A toy's motor has a 10-tooth PA6 pinion, module 0.5, 20° pressure angle. Design the gear that it drives, which slows a parallel shaft to 1/3.6 of the motor's 5,200 rpm.

The shafts are 11.6 mm apart. The driven one is 2 mm steel wire with a knurl under the gear. At motor stall it carries 7.2 mN m, all of it through this gear.

The gear dips through a slot in the gearbox floor. Measured along the shaft from the slot's rear edge, the slot runs from 0 to 4.4 mm and the pinion's teeth from -0.1 to 4.4 mm. The floor's top is 3.9 mm below the shaft's axis. Above the floor, the shaft is free for another 4 mm ahead of the slot. The teeth must stay at least 0.5 mm clear of both edges of the slot. Greased once for life. 200,000 a year.

The ratio and the pinion give 36 teeth, an 18 mm pitch diameter and 19 mm over the tips. Pitch radii add up to 11.5 mm, so the 11.6 mm centres leave 0.1 mm of slack.

The tooth force is only 2/2.5 = 0.8 N, so strength does not set the width. The teeth are 2.4 mm wide, which leaves about 1 mm to each edge of the slot.

The press fit does need length. A 4.8 mm hub carries the bore on to 5 mm in all, at 1.98 mm for the 2 mm wire, with a chamfered mouth. The hub lies above the floor, so it may pass the slot's edge.

Moulded acetal runs well against the PA6 pinion. A recess around the hub thins the web to 1.4 mm, so that web and rim cool more evenly and the teeth stay round.

CAD program (CadQuery, mm):

```python
"""Layshaft gear. z runs forward along the shaft from the rear face of the teeth, which lies 0.9 mm ahead of the slot's rear edge."""

import math
import cadquery as cq

DRAFT = 0.8
GRIP = 0.01
SHAFT_D = 2
FINE = 0.5
LAY_TEETH = 36


def gripping(d):
    """The hole into which a pin is pressed."""
    return d * (1 - GRIP)


def post(d, z0, z1, draft=DRAFT):
    """A round post, or the pin that cores a hole: d across at z0, narrowing by the draft toward z1."""
    return cq.Workplane("XY", origin=(0, 0, z0)).circle(d / 2).extrude(z1 - z0, taper=draft)


def lead_in(d, z):
    """The chamfer at a hole's mouth."""
    return post(d + 0.6, z, z + 0.4, 40)


def polar(r, angle):
    return r * math.cos(math.radians(angle)), r * math.sin(math.radians(angle))


def toothed(module, teeth, z0, z1, backlash=0.08):
    """Involute teeth of 20 degrees, the first one on +x."""
    pitch = module * teeth / 2
    base, tip, root = pitch * math.cos(math.radians(20)), pitch + module, pitch - 1.25 * module
    low = max(base, root)

    def roll(r):
        return math.sqrt(max(r * r / base**2 - 1, 0)) - math.acos(min(base / r, 1))

    def half(r):
        return math.degrees((math.pi * module / 2 - backlash) / (2 * pitch) + roll(pitch) - roll(r))

    def at(r, side, k):
        return polar(r, 360 * k / teeth + side * half(r))

    profile = cq.Workplane("XY", origin=(0, 0, z0)).moveTo(*at(root, 1, -1))
    for k in range(teeth):
        profile = profile.lineTo(*at(root, -1, k))
        if low > root:
            profile = profile.lineTo(*at(low, -1, k))
        profile = (
            profile.threePointArc(at((low + tip) / 2, -1, k), at(tip, -1, k))
            .lineTo(*at(tip, 1, k))
            .threePointArc(at((low + tip) / 2, 1, k), at(low, 1, k))
        )
        if low > root:
            profile = profile.lineTo(*at(root, 1, k))
    return profile.close().extrude(z1 - z0)


recess = cq.Workplane("XY", origin=(0, 0, 1.4)).circle(7.5).extrude(1.6).cut(post(4.85, 1, 4))

gear = (
    toothed(FINE, LAY_TEETH, 0, 2.4)
    .union(post(4.8, 2, 5))
    .cut(recess)
    .faces(">Z")
    .workplane(origin=(0, 0, 5))
    .hole(gripping(SHAFT_D))
    .cut(lead_in(SHAFT_D, 0))
)

result = gear
```
